We need the soft outside of a motorised prosthetic thumb, 200 a year. It forms the pad, the nail and the tip.

Datum: the flexion axis, x toward the tip. The core's centreline is at z = 8. First comes a tube of 11.5 mm diameter, free from x = 12 to 49. On it are two side ears, reaching 7.1 mm from the mid-plane at x = 23 to 27, and two screw heads, 4 mm across, reaching 7.45 mm at x = 46.7, z = 8.7. Two 0.5 mm leads lie on one upper flank. Then follows a groove of 6.4 mm diameter from x = 50.2 to 52.2, an 8.8 mm barb, and a taper to a round end at x = 58.

The tip should come at about x = 65, and the width stay under 20 mm. Pinching presses with 13 N, also sideways. The cover must not creep or turn, yet come off for repair. Sweat, washing, daily handling.

Pad, grip and easy removal all point to a moulded silicone cover that is stretched on. Stretch alone wouldn't hold it on a round tube under sideways pinching, so I use what the core offers. A bead inside lies in the groove behind the barb and stops it sliding off. Pockets for the ears and the screw heads keep it from turning.

Elsewhere the inside is 0.3 mm under the core's diameter. One channel, 2.2 mm wide, leaves the leads unpressed.

Outside, it grows from 15.6 mm wide at the root to 17.6 mm before the tip, which is a rounded dome ending at 64.7 mm. So there are 6.7 mm of silicone ahead of the core and more than 3 mm under the barb and just ahead of it, where objects are pinched. Over the ears and the leads' channel less than 1 mm remains, the thinnest places. A sloping flat on the back makes the nail.

The part in build123d (millimetres):

```python
"""Thumb cover."""

import functools
import math
from bisect import bisect
from itertools import accumulate
from build123d import *

MODULE = 0.4
TEETH = 25
WORM_PITCH_D = 6
PITCH_R = MODULE * TEETH / 2
CENTRES = PITCH_R + WORM_PITCH_D / 2
TUBE_D = 11.5
BORE_D = 10.03
GUSSET_END = 10
TUBE_END = 49.4
BALL_X = 46.9
RIM_D = 11
MOUTH_D = 10.4
MOUTH_X = 44.9
MIDDLE = (46.7, 8.7)             # the screw heads' axis: x, z
LEAD_HOLE_X = 39.2
LEAD_HOLE_D = 2
LEAD_RISE = 30
LID_START, ORING_X, ORING_GROOVE = 40.8, 42.6, (8.35, 1.3)
CROSS_AXLE_L = 11.7
EAR_X = (23, 27)
EAR_Z = (7.15, 8.45)
EAR_REACH = 7.1
STRETCH = 0.3                    # the soft covers are moulded so much under what they grip
LEAD_CHANNEL = (2.2, 6.8)
ANCHOR_H, SWIVEL_TO_FLEX, THUMB_LENGTH = 7, 10.1, 81.9
HOOD_W = 14.8
THUMB_TIP = THUMB_LENGTH - ANCHOR_H - SWIVEL_TO_FLEX
THUMB_ROWS = [(12, 7.8, -1.4, 14.9, 2.4, 2.4), (21, 8.1, -0.8, 15.1, 2.4, 2.4), (31, 8.1, 0.5, 15.8, 2.4, 2.4), (41, 8.8, -0.3, 16, 2.5, 2.4), (THUMB_TIP, 8.7, -0.2, 15.7, 2.6, 2.3)]
THUMB_DOME, THUMB_NAIL = 19, [(47, 17), (48.5, 15.1), (51, 14.3), (66, 11.2)]
THUMB_CORE_D, THUMB_CORE_END = 7, 58
THUMB_GROOVE, THUMB_BARB_D = (50.2, 52.2, 6.4), 8.8      # a bead of the cover lies in this groove: from, to, diameter
PAN_HEAD = (4, 1.6)              # ISO 7045 and ISO 14583, M2
MIN_Z = (Align.CENTER, Align.CENTER, Align.MIN)


def rect(x0, x1, y0, y1, r=0, mode=Mode.ADD):
    with Locations(((x0 + x1) / 2, (y0 + y1) / 2)):
        return RectangleRounded(x1 - x0, y1 - y0, r, mode=mode) if r else Rectangle(x1 - x0, y1 - y0, mode=mode)


def outline(points):
    with BuildSketch() as s:
        with BuildLine():
            Polyline(*points, close=True)
        make_face()
    return s.sketch


def turned(points, axis=Axis.Z):
    """Revolves a half section: (radius, z) about Z, or (x, radius) about X."""
    revolve(Plane.XZ * (points if isinstance(points, Sketch) else outline(points)), axis)


def across(sketch, half, mode=Mode.ADD):
    """Extrudes a side view (x, z) to both sides."""
    extrude(Plane.XZ * sketch, half, both=True, mode=mode)


def along(sketch, x0, x1, mode=Mode.ADD):
    """Extrudes an end view (y, z) from x0 to x1."""
    extrude(Plane.YZ.offset(x0) * sketch, x1 - x0, dir=(1, 0, 0), mode=mode)


def box_sketch(x0, x1, y0, y1, r=0):
    with BuildSketch() as s:
        rect(x0, x1, y0, y1, r)
    return s.sketch


def bore(d, start, way, depth, point=False, mode=Mode.SUBTRACT):
    """A round hole; point: it ends in a 118 degree drill's cone."""
    with Locations(Plane(origin=start, z_dir=way)):
        Cylinder(d / 2, depth, align=MIN_Z, mode=mode)
        if point:
            with Locations((0, 0, depth)):
                Cone(d / 2, 0, 0.3 * d, align=MIN_Z, mode=mode)


def section(x, half, z0, z1, upper, lower):
    """A rounded outline across x; upper and lower: 2 an ellipse, 5 nearly square."""
    mid, edges = (z0 + z1) / 2, []
    for high, power in ((z1 - mid, upper), (z0 - mid, lower)):
        turns = [k * math.pi / 400 for k in range(401)]
        fine = [Vector(x, half * math.copysign(abs(math.cos(t)) ** (2 / power), math.cos(t)), mid + high * (math.sin(t) ** (2 / power) if 0 < k < 400 else 0)) for k, t in enumerate(turns)]
        run = [0, *accumulate((b - a).length for a, b in zip(fine, fine[1:]))]
        spots = [(bisect(run, s := run[-1] * k / 12) - 1, s) for k in range(1, 12)]
        points = [fine[0], *(fine[i] + (fine[i + 1] - fine[i]) * ((s - run[i]) / (run[i + 1] - run[i])) for i, s in spots), fine[-1]]
        ways = [Vector(0, 0, math.copysign(run[-1] / 12, way * high)) for way in (1, -1)]
        edges.append(Edge.make_spline(points, ways, parameters=list(range(13)), scale=False))
    return Wire(edges)


def body(rows, dome=0, count=16, blunt=2, lift=0):
    """A smooth solid along x through rows; dome rounds its far end over that length, as an ellipse if blunt is 2, to an apex lift above the middle."""
    if dome:
        x, half, z0, z1, *full = rows[-1]
        mid = (z0 + z1) / 2 + lift
        rows = [*rows[:-1], *((x - dome + dome * (1 - f ** blunt) ** (1 / blunt), half * f, mid + (z0 - mid) * f, mid + (z1 - mid) * f, *full)
                              for f in (1, 0.99, 0.96, 0.9, 0.8, 0.65, 0.5, 0.3, 0.12))]
    steps = [math.hypot(b[0] - a[0], max(abs(v - u) for u, v in zip(a[1:4], b[1:4]))) for a, b in zip(rows, rows[1:])]
    rates = [[(v - u) / h for u, v in zip(a, b)] for a, b, h in zip(rows, rows[1:], steps)]
    slopes = [rates[0], *([2 * p * q / (p + q) if p * q > 0 else 0 for p, q in zip(a, b)] for a, b in zip(rates, rates[1:])), rates[-1]]
    wires = []
    for i in range(count):
        s, k = i * sum(steps) / (count - 1), 0
        while k < len(steps) - 1 and s > steps[k]:
            s, k = s - steps[k], k + 1
        t, h = s / steps[k], steps[k]
        wires.append(section(*((1 + 2 * t) * (1 - t) ** 2 * a + t * (1 - t) ** 2 * h * p + t * t * (3 - 2 * t) * b + t * t * (t - 1) * h * q
                               for a, b, p, q in zip(rows[k], rows[k + 1], slopes[k], slopes[k + 1]))))
    return Solid.make_loft(wires)


def tube_section(shrink=0):
    """Half section of the tube, which is drawn in toward its rim."""
    r, rim = TUBE_D / 2 - shrink, (TUBE_END, RIM_D / 2 - shrink)
    with BuildSketch() as s:
        with BuildLine():
            Polyline(rim, (TUBE_END, 0), (GUSSET_END, 0), (GUSSET_END, r), (BALL_X, r))
            TangentArc((BALL_X, r), rim, tangent=(1, 0))
        make_face()
    return s.sketch


def plug_points():
    """Half section (x, radius) of what enters the tube, up to its shoulder on the rim, with the groove for an 8 x 1 O-ring."""
    r, neck, (d, w) = (BORE_D - 0.06) / 2, (MOUTH_D - 0.06) / 2, ORING_GROOVE
    return [(LID_START, 0), (LID_START, r - 0.3), (LID_START + 0.3, r), (ORING_X - w / 2, r), (ORING_X - w / 2, d / 2), (ORING_X + w / 2, d / 2), (ORING_X + w / 2, r),
            (MOUTH_X - 0.3, r), (MOUTH_X + 0.2, neck), (TUBE_END, neck), (TUBE_END, RIM_D / 2)]


def thumb_core_section(shrink=0, groove=True):
    """Half section of the thumb's core, or with shrink of the room for it."""
    (a, b, root), rim, nose = THUMB_GROOVE, RIM_D / 2 - shrink, THUMB_CORE_D / 2 - shrink
    start = [(TUBE_END, 0), (TUBE_END, rim)] if shrink else plug_points()
    neck = [(a, root / 2 - shrink), (b, root / 2 - shrink)] if groove else [(a, THUMB_BARB_D / 2)]
    with BuildSketch() as s:
        with BuildLine():
            Polyline((THUMB_CORE_END, 0), *start, (a, rim), *neck, (b, THUMB_BARB_D / 2 - shrink), (THUMB_CORE_END - nose, nose))
            RadiusArc((THUMB_CORE_END - nose, nose), (THUMB_CORE_END, 0), nose)
        make_face()
    return s.sketch


def lead_channel():
    """End view of the leads' way under a cover, on the tube's upper flank, away from what is gripped."""
    width, reach = LEAD_CHANNEL
    with BuildSketch() as s, Locations(Location((0, CENTRES, 0), LEAD_RISE)):
        rect(0, reach, -width / 2, width / 2, 0.6)
    return s.sketch


@functools.cache
def thumb_skin():
    with BuildSketch() as nail:
        with BuildLine():
            ThreePointArc(*THUMB_NAIL[:3])
            Polyline(*THUMB_NAIL[2:], (THUMB_NAIL[3][0], THUMB_NAIL[0][1]), THUMB_NAIL[0])
        make_face()
    with BuildPart() as p:
        add(body(THUMB_ROWS, THUMB_DOME, 30))
        across(nail.sketch, HOOD_W, Mode.SUBTRACT)
    return p.part


def thumb_room():
    """The cover's bead lies in the core's groove, and the tube's ears and the heads of the cross axle's screws stand in its pockets: it can't slide or turn."""
    with BuildPart() as core:
        turned(tube_section(STRETCH / 2), Axis.X)
        turned(thumb_core_section(STRETCH / 2), Axis.X)
    with BuildPart() as p:
        with Locations((0, 0, CENTRES)):
            add(core.part)
        along(lead_channel(), GUSSET_END, LEAD_HOLE_X + LEAD_HOLE_D)
        along(box_sketch(-EAR_REACH - 0.1, EAR_REACH + 0.1, EAR_Z[0] - 1.2, EAR_Z[1] + 1.5, 0.8), EAR_X[0] - STRETCH, EAR_X[1] + STRETCH)
        for side in (-1, 1):
            bore(PAN_HEAD[0], (MIDDLE[0], 0, MIDDLE[1]), (0, side, 0), CROSS_AXLE_L / 2 + PAN_HEAD[1], mode=Mode.ADD)
    return p.part


with BuildPart() as p:
    add(thumb_skin())
    add(thumb_room(), mode=Mode.SUBTRACT)

result = p.part
```
